A round port in a plasma chamber's door is to be closed by a cover with a window in it.

- Port: bore 150 mm, outside 235 mm, eight M10 threads on a 210 mm circle, the first 22.5 degrees off the horizontal. Its face holds a 160 x 5 mm O-ring.
- Glass: 70 mm across, 8 mm thick, centred 15 mm below the port's centre. It seals on a 58 x 3 mm O-ring and must not touch metal on the vacuum side.
- A retainer, 96 mm across, holds the glass with its inner face 3.3 mm below the cover's outer face. Its four M4 screws, on an 84 mm circle at 45 degrees, enter the cover by 6 mm.
- Inside vacuum with fluorine and oxygen plasma, outside air: 2.2 kN.
- 12 a year.

Plasma rules out paint and plating, so the cover is bare 304. The disc is turned to 235 x 12 mm with a flat face for the port's O-ring. The eccentric window seat and the bolt holes are then milled and drilled.

The seat is 70.6 mm wide and 3.5 mm deep, which leaves the glass 0.2 mm clear of the steel. The O-ring's groove below it is 2.3 mm deep, so the ring is squeezed from 3 to 2.5 mm, about 17%. The aperture of 54 mm leaves a 2 mm land inside the groove.

The retainer's screws lie within the port's bore, where a through hole would leak. Their threads are therefore blind, 8 mm deep, with 4 mm of steel left beneath. Eight 11 mm holes take the M10 bolts.

The part in build123d (millimetres):

```python
"""Viewport cover."""

from build123d import *

ORIGIN, DOWN = Location(), Rot(180, 0, 0)
FRONT = Rot(90, 0, 0)
REAR = Rot(90, 180, 0)


def ring_of(at, circle, count, start=0):
    return [at * Rot(0, 0, start + 360 * k / count) * Pos(circle / 2, 0, 0) for k in range(count)]


def raised(places, z):
    return [at * Pos(0, 0, z) for at in places]


def within(at, places):
    """The places as the piece that stands at `at` sees them."""
    return [at.inverse() * place for place in places]


CLEAR = {3: 3.4, 4: 4.5, 5: 5.5, 6: 6.6, 8: 9, 10: 11}
CHAMBER_D = 500
CHAMBER_H = 600
WALL = 15
AXIS_X, FACE_Y, AXIS_Z = 662, 15, 1290
AXIS_Y = FACE_Y + CHAMBER_D / 2
CENTRE = Pos(AXIS_X, AXIS_Y, AXIS_Z)
FLOOR = CENTRE * DOWN * Pos(0, 0, CHAMBER_H / 2)
REAR_WALL, MOUTH = CENTRE * REAR * Pos(0, 0, CHAMBER_D / 2), CENTRE * FRONT * Pos(0, 0, CHAMBER_D / 2)
DOOR_T = 22
PORT_D = 235
PORT_CIRCLE = 210
PORT_RING_T = 20
PORT_COVER_T = 12
DOOR_FACE = MOUTH * Pos(0, 0, DOOR_T)
PORT_RINGS = [DOOR_FACE, FLOOR * Pos(0, 0, WALL), REAR_WALL * Pos(0, 0, WALL)]
VIEW_COVER, FLOOR_COVER, PUMP_COVER = raised(PORT_RINGS, PORT_RING_T)
PORT_HOLES = ring_of(ORIGIN, PORT_CIRCLE, 8, 22.5)
WINDOW_DROP = 15
APERTURE = 54
RETAINER_T = 10
RETAINER_CIRCLE = 84
WINDOW_SEAT = 70.6
WINDOW_SINK = 3.5
WINDOW_SEAL = (58, 3)
WINDOW = VIEW_COVER * Pos(0, -WINDOW_DROP, PORT_COVER_T)
RETAINER_SCREWS = raised(ring_of(WINDOW, RETAINER_CIRCLE, 4, 45), RETAINER_T)
CUT = Mode.SUBTRACT
HANGING = (Align.CENTER, Align.CENTER, Align.MAX)


def turned(*profile, at=ORIGIN, mode=Mode.ADD):
    """Revolves an outline of (diameter, z) about z."""
    with BuildSketch(Plane(at * FRONT), mode=Mode.PRIVATE) as section:
        with BuildLine():
            Polyline(*[(d / 2, z) for d, z in profile], close=True)
        make_face()
    revolve(section.sketch, Axis(at.position, Plane(at).z_dir), mode=mode)


def drill(places, d, depth):
    """Holes from each place down its own z axis."""
    with Locations(*places):
        Cylinder(d / 2, depth, align=HANGING, mode=CUT)


def groove_of(seal):
    """Inside, outside and depth of a face groove that squeezes the O-ring (bore, cord) by 23% under a face that lies on the steel; under the glass, 0.2 clear of it, by 17%."""
    bore, cord = seal
    return bore, bore + round(2.6 * cord, 1), round(0.77 * cord, 1)


def seal_groove(seal, at=ORIGIN):
    bore, outside, deep = groove_of(seal)
    turned((bore, 0), (bore, -deep), (outside, -deep), (outside, 0), at=at, mode=CUT)


def port_cover():
    turned((0, 0), (PORT_D, 0), (PORT_D, PORT_COVER_T - 1), (PORT_D - 2, PORT_COVER_T), (0, PORT_COVER_T))
    drill(raised(PORT_HOLES, PORT_COVER_T), CLEAR[10], PORT_COVER_T)


seat = VIEW_COVER.inverse() * WINDOW
with BuildPart() as cover:
    port_cover()
    drill([seat], APERTURE, PORT_COVER_T)
    drill([seat], WINDOW_SEAT, WINDOW_SINK)
    seal_groove(WINDOW_SEAL, seat * Pos(0, 0, -WINDOW_SINK))
    drill(within(VIEW_COVER, RETAINER_SCREWS), 4, RETAINER_T + 8)

result = cover.part
```
